This gear sits on the motor that swings a robot arm round its base. One per arm, 400 a year.

Measure from the motor's flange, down the shaft. The shaft is 22 mm in diameter with a 6 mm key. Its shoulder is at 7 mm and its end at 55, with an M6 thread in the end. The mating gear has 94 teeth of module 2, hardened, with its axis 118 mm from the motor's. Its teeth lie between 35 and 55 mm. The pocket round the shaft is 64 mm across and 68 mm deep, and must also hold a retaining washer and screw head, 9 mm together.

The motor gives up to 12.5 N m and runs at up to 2,800 rpm, reversing at every move, in grease. Play at the teeth shows up at the end of a 1.4 m arm, divided by the 32.54:1 reducer that the mating gear drives. The mating gear's own teeth are 0.12 mm thin.

The centre distance settles the teeth: 2 × 118/2 − 94 = 24, on a pitch circle of 48 mm. Peak tooth force is 12.5/0.024 = 520 N, which is little for module 2. Wear at 2,800 rpm is the real concern, so I use 16MnCr5, hobbed, case-hardened and ground, with each tooth 0.12 mm thinner for backlash. With the mate's 0.12 that makes 0.24 mm of play at the teeth, and 0.24/94/32.54 × 1,400 = 0.11 mm at the end of the arm.

The teeth are 24 mm wide against the mate's 20, and overlap it by 2 mm at each end, so small errors in height cost no contact. A plain 36 mm hub, 26 long, carries them down from the shaft's shoulder. The whole is 50 mm long and stands 2 mm past the shaft's end, so the end screw clamps the gear and not the shaft.

The keyway is broached through before hardening. It leaves 4.2 mm of hub over it and 7.7 mm under the tooth roots. A 0.8 mm radius where hub meets teeth avoids a sharp corner in the quench.

CAD program (CadQuery, mm):

```python
"""Pinion. z = 0 is the hub's end, on the shaft's shoulder 7 mm from the motor's flange; z runs down the shaft."""

import math
import cadquery as cq

EDGE = 0.5


def polar(r, angle):
    return r * math.cos(math.radians(angle)), r * math.sin(math.radians(angle))


SHAFT = 22
KEY = 6
KEYS = {3: (10, 1.8, 1.4), 4: (10, 2.5, 1.8), 5: (16, 3, 2.3), 6: (42, 3.5, 2.8)}  # DIN 6885, by width: length, depth in the shaft and in the hub
MODULE = 2
PINION_TEETH = 24
BACKLASH = 0.12
PINION_L = 50
PINION_FACE = 24
HUB_R = 36 / 2
TIP_R = MODULE * (PINION_TEETH + 2) / 2
QUENCH_R = 0.8


def keyway_depth(bore, key):
    """From the axis to the floor of a hub's keyway, DIN 6885."""
    return bore / 2 + KEYS[key][2]


def half_tooth(module, teeth, r, backlash):
    """Half the angle, in degrees, that an involute tooth of 20 degrees takes up at a radius."""
    involute = lambda a: math.tan(a) - a
    pitch_r, angle = module * teeth / 2, math.radians(20)
    at_r = math.acos(min(1, pitch_r * math.cos(angle) / r))
    return math.degrees((math.pi * module / 2 - backlash) / (2 * pitch_r) + involute(angle) - involute(at_r))


def tooth_gaps(teeth, z0, height):
    """All the gaps of a spur gear, with a tooth on +x."""
    pitch_r, step = MODULE * teeth / 2, 360 / teeth
    flank = [(r, step / 2 - half_tooth(MODULE, teeth, r, BACKLASH)) for r in (max(pitch_r - 0.9 * MODULE, pitch_r * 0.94), pitch_r + 0.1 * MODULE, pitch_r + 1.1 * MODULE)]
    root, middle, tip = [polar(r, a) for r, a in flank]
    root_2, middle_2, tip_2 = [polar(r, -a) for r, a in flank]
    gap = (
        cq.Workplane("XY", origin=(0, 0, z0))
        .moveTo(*root)
        .threePointArc(middle, tip)
        .lineTo(*tip_2)
        .threePointArc(middle_2, root_2)
        .threePointArc((pitch_r - 1.25 * MODULE, 0), root)
        .close()
        .extrude(height)
        .val()
    )
    return cq.Workplane("XY").polarArray(0, step / 2, 360, teeth).eachpoint(lambda loc: gap.moved(loc))


face_z = PINION_L - PINION_FACE
bore_r = SHAFT / 2

# A gear's outline with a radius where its hub meets its face
pinion = (
    cq.Workplane("XZ")
    .moveTo(bore_r + EDGE, 0)
    .lineTo(HUB_R - EDGE, 0)
    .lineTo(HUB_R, EDGE)
    .lineTo(HUB_R, face_z - QUENCH_R)
    .tangentArcPoint((QUENCH_R, QUENCH_R))
    .lineTo(TIP_R - EDGE, face_z)
    .lineTo(TIP_R, face_z + EDGE)
    .lineTo(TIP_R, PINION_L - EDGE)
    .lineTo(TIP_R - EDGE, PINION_L)
    .lineTo(bore_r + EDGE, PINION_L)
    .lineTo(bore_r, PINION_L - EDGE)
    .lineTo(bore_r, EDGE)
    .close()
    .revolve(360, (0, 0), (0, 1))
)

keyway = cq.Workplane("XY").box(keyway_depth(SHAFT, KEY), KEY, PINION_L, centered=(False, True, False))

result = pinion.cut(keyway).cut(tooth_gaps(PINION_TEETH, face_z, PINION_FACE))
```
